Design the leg of a soft walker that stands up when air is let in and lies flat when vented.

- Datum: root face, underside, centreline.
- Root: bonded to a flat hub face 28.5 mm wide, undersides level. The hub's spigot enters 5 mm: 5.8 mm high, centred 6 mm up, 20.3 mm wide tapering to 19.1, with a 3.5 mm air hole.
- Tip: a foot 10 mm wide and 16 mm high is bonded on, its peg 3.8 x 5.8 x 2.5 mm in the middle of the tip.
- The tip may lie up to 75 mm from the root.
- Air: 1.5 bar working, 1.6 at most.
- Load: 0.5 N up at the foot, with friction up to 1. The body must rise 25 mm.
- A stroke every few seconds for an hour.
- Draw it standing at about 1.3 bar, tip tilted 60 degrees.
- 25 a year.

A plain hollow bar would have to stretch its whole roof to curl, so this leg is a row of six chambers with deep slots between them. The walls facing the slots are only 1.5 mm thick. They swell, meet and fan the blocks out. Sides and roof are 2 mm, and the 2.5 mm floor is hinge and return spring.

The slots stop 6.3 mm above the underside. Below each, a solid web carries a round 3 mm bore that links the chambers without a corner to tear from. A shallow slot 5 mm from the root stays clear of the spigot's socket.

The leg is 62.7 mm long along its floor and tapers from 25.5 mm to the foot's 10. It is printed straight in silicone urethane of 3 MPa and drawn here filled, its slots gaping most near the root. The peg's hole at the tip lets the chambers be flushed before the foot shuts it. Tilt against pressure has to be tested on each batch.

The part in FreeCAD (millimetres):

```python
"""Leg, drawn filled with air, though it is printed straight: its thin walls swell, meet, and fan the blocks out over the floor."""

import math
import FreeCAD as App
import Part
from FreeCAD import Vector

LEG_LENGTH, LEG_HEIGHT = 62.7, 16
ROOT_WIDTH, TIP_WIDTH = 25.5, 10
TIP_HEIGHT = 15.5
TIP_TILT = 60
LEG_EDGE = 0.5
LEG_SECTIONS = 26
ARCH = [
    (0, 0, 0, LEG_HEIGHT, 0.1),
    (5, 0, 0, LEG_HEIGHT, 0.5),
    (10, 1, 1, 16.7, 1.3),
    (19, 20, 25, 16.7, 1.3),
    (29, 36, 44, LEG_HEIGHT, 1),
    (38, 47, 54, LEG_HEIGHT, 0.7),
    (48, 51, 58, 15.7, 0.4),
    (LEG_LENGTH, 52, TIP_TILT, TIP_HEIGHT, 0.1),
]
FIRST_SLOT, FIRST_SLOT_DEPTH, SLOT_PITCH, SLOT_WIDTH = 5, 5, 9.5, 1.1
SLOT_BOTTOM, SLOT_WAIST, WAIST_GAP = 6.3, 11, 0.3  # over the underside; the swollen walls meet at the waist, and are drawn just apart
SLOTS = [(5.8, 11), (3.4, 7.5), (1.6, 5), (1.2, 2.8), (1.2, 1.9)]  # how far the filled leg's deep slots gape at their bottom and at the roof
LEG_WALL = 2
LEG_FLOOR = 2.5
MEMBRANE = 1.5
TIP_WALL = 2.5
PASSAGE_D, PASSAGE_Z = 3, 3.6  # a round bore through the solid web under each deep slot, which leaves no corner to tear from
PEG_WIDTH, PEG_HEIGHT = 4, 6  # the hole through which the chambers are flushed; the foot's peg, 0.1 smaller all round, shuts it
SPIGOT_HEIGHT = 6
CHANNEL_Z = 6
SLOT_SPOTS = [FIRST_SLOT + SLOT_PITCH * (k + 1) for k in range(len(SLOTS))]
WEB, FIRST_CHAMBER = SLOT_WIDTH + 2 * MEMBRANE, FIRST_SLOT + SLOT_WIDTH / 2 + LEG_WALL
LOFT_DEGREE = 8


def arch(s):
    """Slope, tilt, height and swelling at s along the leg's floor."""
    s = min(max(s, 0), LEG_LENGTH)
    a, b = next((a, b) for a, b in zip(ARCH, ARCH[1:]) if s <= b[0])
    return [u + (v - u) * (s - a[0]) / (b[0] - a[0]) for u, v in zip(a[1:], b[1:])]


def station(s, steps=200):
    """The place on the leg's underside at s: x runs on toward the foot, z up through the section."""
    slopes = [math.radians(arch(s * (k + 0.5) / steps)[0]) for k in range(steps)]
    place = Vector(sum(map(math.cos, slopes)) * s / steps, 0, -sum(map(math.sin, slopes)) * s / steps)
    return App.Placement(place, App.Rotation(Vector(0, 1, 0), arch(s)[1]))


def leg_width(s):
    return ROOT_WIDTH + (TIP_WIDTH - ROOT_WIDTH) * s / LEG_LENGTH


def arc(a, b, c):
    return Part.Arc(a, b, c).toShape()


def leg_section(half, floor, eave, crown):
    """A section of the leg on the YZ plane: flat floor, upright sides, arched roof and rounded corners."""
    r = LEG_EDGE
    roof_r = (half ** 2 + crown ** 2) / (2 * crown)
    roof_z = eave + crown - roof_r
    y = half - r
    rise = math.sqrt((roof_r - r) ** 2 - y ** 2)
    z = roof_z + rise
    turn = math.atan2(rise, y)
    diagonal = r * math.sqrt(0.5)
    right = [
        Vector(0, y, floor),
        Vector(0, y + diagonal, floor + r - diagonal),
        Vector(0, half, floor + r),
        Vector(0, half, z),
        Vector(0, y + r * math.cos(turn / 2), z + r * math.sin(turn / 2)),
        Vector(0, y + r * math.cos(turn), z + r * math.sin(turn)),
    ]
    p = right + [Vector(0, -v.y, v.z) for v in reversed(right)]
    return Part.Wire([
        arc(p[0], p[1], p[2]),
        Part.makeLine(p[2], p[3]),
        arc(p[3], p[4], p[5]),
        arc(p[5], Vector(0, 0, eave + crown), p[6]),
        arc(p[6], p[7], p[8]),
        Part.makeLine(p[8], p[9]),
        arc(p[9], p[10], p[11]),
        Part.makeLine(p[11], p[0]),
    ])


def leg_bar(start, end, wall=0, floor=0):
    """The filled leg without its slots; with wall and floor, the room inside it."""
    sections = []
    for k in range(LEG_SECTIONS):
        s = start + (end - start) * k / (LEG_SECTIONS - 1)
        height, crown = arch(s)[2:]
        half, eave = (leg_width(s) + crown - ARCH[0][4]) / 2 - wall, height - wall
        sections.append(leg_section(half, floor, eave, crown).transformed(station(s).toMatrix()))
    return Part.makeLoft(sections, True, False, False, LOFT_DEGREE)


def slot_outline(narrow, wide, roof, lean, skin):
    """A slot with a round bottom, whose walls rise at lean up to the waist and flare from there to the roof; grown by skin."""
    centre, outward = SLOT_BOTTOM + narrow / 2, lambda a: Vector(math.cos(a), 0, -math.sin(a))
    foot = Vector(0, 0, centre) + outward(lean) * (narrow / 2)
    waist, eave = foot + Vector(math.tan(lean), 0, 1) * (SLOT_WAIST - foot.z), Vector(wide / 2, 0, roof)
    flare = 2 * math.atan2(eave.x - waist.x, eave.z - waist.z) - lean
    foot, waist, eave = foot + outward(lean) * skin, waist + outward(lean) * skin, eave + outward(flare) * skin
    sagitta = (eave - waist).Length / 2 * math.tan((flare - lean) / 4)
    bend = (waist + eave) * 0.5 - outward((lean + flare) / 2) * sagitta
    top = Vector(eave.x, 0, roof + LEG_WALL)
    foot_2, waist_2, bend_2, eave_2, top_2 = [Vector(-p.x, 0, p.z) for p in (foot, waist, bend, eave, top)]
    return Part.Wire([
        Part.makeLine(foot, waist),
        arc(waist, bend, eave),
        Part.makeLine(eave, top),
        Part.makeLine(top, top_2),
        Part.makeLine(top_2, eave_2),
        arc(eave_2, bend_2, waist_2),
        Part.makeLine(waist_2, foot_2),
        arc(foot_2, Vector(0, 0, SLOT_BOTTOM - skin), foot),
    ])


def slot_cutter(k, skin=0):
    """The gap between two blocks: open at the leg's sides, nearly shut in the middle where the walls swell. With skin, the gap and its walls."""
    narrow, wide = SLOTS[k]
    s = SLOT_SPOTS[k]
    height, crown = arch(s)[2:]
    reach, eave = leg_width(s) / 2 + 1, height + LEG_EDGE
    side = slot_outline(narrow, wide, eave, 0.8 * math.atan2((wide - narrow) / 2, eave - SLOT_BOTTOM), skin)
    middle = slot_outline(SLOT_WIDTH, wide + crown, eave + crown, math.atan2((WAIST_GAP - SLOT_WIDTH) / 2, SLOT_WAIST - SLOT_BOTTOM), skin)
    outlines = [outline.translated(Vector(0, y, 0)) for y, outline in ((reach, side), (0, middle), (-reach, side))]
    cutter = Part.makeLoft(outlines, True, False, False, LOFT_DEGREE)
    return cutter.transformed(station(s).toMatrix())


def rounded_rectangle(centre, width, height, radius):
    """A rectangle with round corners, parallel to the YZ plane."""
    corners = []
    for k, (y, z) in enumerate(((1, 1), (-1, 1), (-1, -1), (1, -1))):
        corner = centre + Vector(0, y * (width / 2 - radius), z * (height / 2 - radius))
        angles = [math.radians(90 * k + a) for a in (0, 45, 90)]
        corners.append([corner + Vector(0, math.cos(a), math.sin(a)) * radius for a in angles])
    edges = []
    for this, following in zip(corners, corners[1:] + corners[:1]):
        edges += [arc(*this), Part.makeLine(this[2], following[0])]
    return Part.Wire(edges)


def root_outline(s):
    """The section of the leg's root socket at s."""
    return rounded_rectangle(Vector(s, 0, CHANNEL_Z), leg_width(s) - 2 * (LEG_WALL + LEG_EDGE), SPIGOT_HEIGHT, 1)


def slot_from_roof(s, depth):
    r = SLOT_WIDTH / 2
    y, bottom, top = -ROOT_WIDTH, LEG_HEIGHT - depth, LEG_HEIGHT + depth
    a, b = Vector(s - r, y, bottom + r), Vector(s + r, y, bottom + r)
    c, d = Vector(s + r, y, top), Vector(s - r, y, top)
    outline = Part.Wire([
        arc(a, Vector(s, y, bottom), b),
        Part.makeLine(b, c),
        Part.makeLine(c, d),
        Part.makeLine(d, a),
    ])
    return Part.Face(outline).extrude(Vector(0, 2 * ROOT_WIDTH, 0))


def end_openings(tip):
    """The socket for the hub's spigot, and the hole for the foot's peg in the middle of the tip."""
    socket = Part.makeLoft([root_outline(s) for s in (-1, FIRST_CHAMBER + 1)], True)
    peg = Part.Face(rounded_rectangle(Vector(1, 0, 0), PEG_WIDTH, PEG_HEIGHT, 1)).extrude(Vector(-2 * TIP_WALL, 0, 0))
    return [socket, peg.transformed(tip.toMatrix())]


web = Part.makeBox(WEB, ROOT_WIDTH, SLOT_BOTTOM, Vector(-WEB / 2, -ROOT_WIDTH / 2, 0))
passage = Part.makeCylinder(PASSAGE_D / 2, WEB + MEMBRANE, Vector(-(WEB + MEMBRANE) / 2, 0, PASSAGE_Z), Vector(1, 0, 0))
spots = [station(s).toMatrix() for s in SLOT_SPOTS]

room = leg_bar(FIRST_CHAMBER, LEG_LENGTH - TIP_WALL, LEG_WALL, LEG_FLOOR)
room = room.cut([slot_cutter(k, MEMBRANE) for k in range(len(SLOTS))])
room = room.cut([web.transformed(spot) for spot in spots])
room = room.fuse([passage.transformed(spot) for spot in spots])
room = room.fuse(end_openings(station(LEG_LENGTH) * App.Placement(Vector(0, 0, TIP_HEIGHT / 2), App.Rotation())))

leg = leg_bar(0, LEG_LENGTH)
leg = leg.cut(slot_from_roof(FIRST_SLOT, FIRST_SLOT_DEPTH))
leg = leg.cut([slot_cutter(k) for k in range(len(SLOTS))])
leg = leg.cut(room)

result = leg
Part.show(result)
```
